- The middle one of three telescoping tubes in a pool vacuum's pole.
- Datum: this tube's foot.
- Outer tube: 23.4 mm bore. Shut, its top is 460 mm above the datum; at full length 60 mm stays inside it. A bearing sleeve 0.45 mm thick goes round this tube's foot and needs about 0.3 mm of play in the outer tube.
- Inner tube: slides inside, with a bearing 19.9 mm across that also needs about 0.3 mm.
- Top: 120 mm above the outer tube's top when shut, to leave room for the locks.
- Catches to receive, on both sides in one line: a plug's, round, 5.8 mm across, at 9.5 mm; the bearing sleeve's stakes, 3.9 mm, at 20 mm; a lock sleeve's, 4.6 mm wide, square faces 5.2 mm below the top.
- Load: 20 N sideways, 1,102 mm above the outer tube's top.
- Salt and chlorinated water. 50,000 a year.

Length follows from the two positions when shut: 460 + 120 = 580 mm. The fits on both sides leave room for a tube of 22.225 mm (7/8 inch) with a 1 mm wall. Its bore is then 20.2 mm, which gives the inner bearing 0.3 mm.

The sweep bends it most where it leaves the outer tube: 20 N × 1.102 m = 22 N m. With a section modulus of 339 mm³ that is 65 MPa, well under the 170 MPa or so at which 6063-T6 yields. The cross holes at the foot lie inside the overlap, where the moment has largely passed to the outer tube.

Drawn tube needs only to be sawn, drilled and anodised against the pool's water. All three holes go through both walls in one line, so one jig does them: 6 mm at 9.5 mm, 4 mm at 20 mm, and 6 mm at 573 mm. The round 6 mm hole at the top also suits the square catches, so no slot has to be milled.

The part in CadQuery (millimetres):

```python
"""Middle tube."""

import cadquery as cq

TUBES, TUBE_WALL = (25.4, 22.225, 19.05), 1
TUBE_FOOT, PIN_Z, PIN_HOLE = 61.8, 74, 5.4
ADAPTER_TOP = 109  # its spigot stands two diameters deep in the pole
RELEASE_WINDOW = (66, 84)
LOCK_Z = (501, 625)
SLEEVE_SEAT = 70
STAKE_HOLE = 4
STAKE_Z = 20
PLUG_FLANGE = 2
PLUG_SPIGOT = 13
CATCH_HOLE = 6
SLEEVE_CATCH, PLUG_CATCH = 7, 9.5  # from the ends of the tubes
CATCH_STEP, GRIP_DIMPLE = 1.8, 35  # a catch's face from the middle of its hole
LOWER_OUT = 4
GRIP_Z, GRIP_SEAT = 722, 50

TUBE_TOPS = (LOCK_Z[0] + SLEEVE_SEAT, LOCK_Z[1] + SLEEVE_SEAT, GRIP_Z + GRIP_SEAT)
MIDDLE_FOOT = ADAPTER_TOP + LOWER_OUT + PLUG_FLANGE
TUBE_FEET = (TUBE_FOOT, MIDDLE_FOOT, MIDDLE_FOOT + PLUG_SPIGOT + PLUG_FLANGE)
TUBE_LENGTHS = [top - foot for top, foot in zip(TUBE_TOPS, TUBE_FEET)]
TUBE_HOLES = [
    [(PIN_HOLE, PIN_Z - TUBE_FOOT), (CATCH_HOLE, RELEASE_WINDOW[1] + CATCH_STEP - TUBE_FOOT), (CATCH_HOLE, TUBE_LENGTHS[0] - SLEEVE_CATCH)],
    [(CATCH_HOLE, PLUG_CATCH), (STAKE_HOLE, STAKE_Z), (CATCH_HOLE, TUBE_LENGTHS[1] - SLEEVE_CATCH)],
    [(CATCH_HOLE, PLUG_CATCH), (STAKE_HOLE, STAKE_Z), (CATCH_HOLE, GRIP_Z + GRIP_DIMPLE - TUBE_FEET[2])],
]
k = 1

part = (
    cq.Workplane("XY")
    .circle(TUBES[k] / 2)
    .circle(TUBES[k] / 2 - TUBE_WALL)
    .extrude(TUBE_LENGTHS[k])
)
for d, z in TUBE_HOLES[k]:
    part = part.cut(
        cq.Workplane("YZ", origin=(0, 0, z)).circle(d / 2).extrude(TUBES[k], both=True)
    )

result = part
```
